- Carries a toy's googly eye on its face and closes the eye from behind.
- Datum: the face's surface, on the axis of a 4.4 mm hole through an 8 mm block. Round the hole the face is a ring 7.1 mm across, with hollows beyond it.
- Clear dome: 20 mm outside, 17.8 mm inside, with a flat rim. It is cemented on for good.
- Loose pupil: a disc 11 mm across and 0.5 mm thick that slides about under the dome, on this part.
- A frame stands beside the eye, from 6 mm off the axis outward, and rises 3.5 mm from the face. The eye overlaps it.
- The child pushes the eye in and pulls it out by hand, at about 11 N.
- Two per toy, 200,000 a year, used indoors.

The frame beside the eye decides the shape. A 20 mm disc flat on the face would hit it, so the disc stands on a post, 4 mm up, and clears the frame by 0.5 mm.

The disc is 1.2 mm thick and takes the dome's rim. A plug of 17.6 mm rises 1 mm further. It centres the dome with 0.1 mm all round for cement and gives the pupil a flat floor.

Behind the post is a round peg, 3.4 mm long. Its 4.36 mm body slips into the hole and two lands, 4.43 mm across, do the gripping. A 2 mm core runs up from the peg's end through most of the post, which would otherwise be a thick lump that sinks under the visible front.

White ABS, injection moulded, is opaque behind the pupil and takes cement. The mould parts behind the disc. It pulls off along the peg, and there the lands are undercuts: if each ended toward the post in a square step, 0.035 mm high, the steel could shave it off, and the grip with it. So each land ends there in a slope, from nothing at 1 mm from the face to full height at 1.4 mm, and is squeezed past the steel and springs back. Only the last 0.17 mm of the slope touches the hole, which adds less than 1 N to the child's 11 N.

CAD program (FreeCAD, mm):

```python
"""Eye back. z = 0 lies on the face."""

import FreeCAD as App
import Part
from FreeCAD import Vector
from math import degrees, radians, tan

PEG = 4.36
PEG_OVER_LANDS = 4.43
PEG_LAND = (0.5, 1.4, 2.6)  # wide, from, to
PEG_LENGTH = 3.4  # from the face into the hole
LEAD_IN = 0.3
DRAFT = 1
RING = 7.1
PEG_CORE = 2
EYE = 20
EYE_STAND = 4
EYE_FLANGE = 1.2
EYE_PLUG = 1
EYE_CEMENT = 0.1  # the dome is sealed on over the loose pupil
DOME_WALL = 1.1
ORIGIN = Vector(0, 0, 0)
X = Vector(1, 0, 0)
Y = Vector(0, 1, 0)


def polygon(*points):
    corners = [Vector(x, y, 0) for x, y in points]
    return Part.Face(Part.makePolygon(corners + corners[:1]))


def post(diameter, root, tip, angle=DRAFT):
    """A drafted round post, or the core of a hole, from z = root to z = tip, where it has that diameter."""
    height = abs(tip - root)
    return Part.makeCone(diameter / 2 + height * tan(radians(angle)), diameter / 2, height,
                         Vector(0, 0, root), Vector(0, 0, tip - root))


def peg():
    """A peg along x from the origin, its root a little inside the wall and its lands toward +y and -y."""
    r, crest, (wide, start, end) = PEG / 2, PEG_OVER_LANDS / 2, PEG_LAND
    arc = degrees(wide / crest)
    body = polygon((-0.5, 0), (PEG_LENGTH, 0), (PEG_LENGTH, r - LEAD_IN), (PEG_LENGTH - LEAD_IN, r), (-0.5, r))
    body = body.revolve(ORIGIN, X, 360)
    # the long slope toward the root leaves the body 0.4 before the crest, and lets the lands spring out of the mould
    land = polygon((start - 1.5, r - 0.1), (end + 0.4, r - 0.1), (end, crest), (start, crest))
    lands = [land.rotated(ORIGIN, X, turn - arc / 2).revolve(ORIGIN, X, arc) for turn in (0, 180)]
    return body.multiFuse(lands).removeSplitter()


back_peg = peg()
base = Vector(0, 0, EYE_STAND)
eye = Part.makeCylinder(EYE / 2, EYE_FLANGE, base)
eye = eye.fuse(Part.makeCylinder(EYE / 2 - DOME_WALL - EYE_CEMENT, EYE_FLANGE + EYE_PLUG, base)).removeSplitter()
top = EYE_STAND + EYE_FLANGE + EYE_PLUG
eye = eye.makeChamfer(0.2, [e for e in eye.Edges if e.CenterOfMass.z > top - 0.01])
eye = eye.multiFuse([post(RING - 0.4, EYE_STAND, 0), back_peg.rotated(ORIGIN, Y, 90)])
eye = eye.cut(post(PEG_CORE, -PEG_LENGTH, EYE_STAND - 0.5)).removeSplitter()

result = eye
Part.show(result)
```
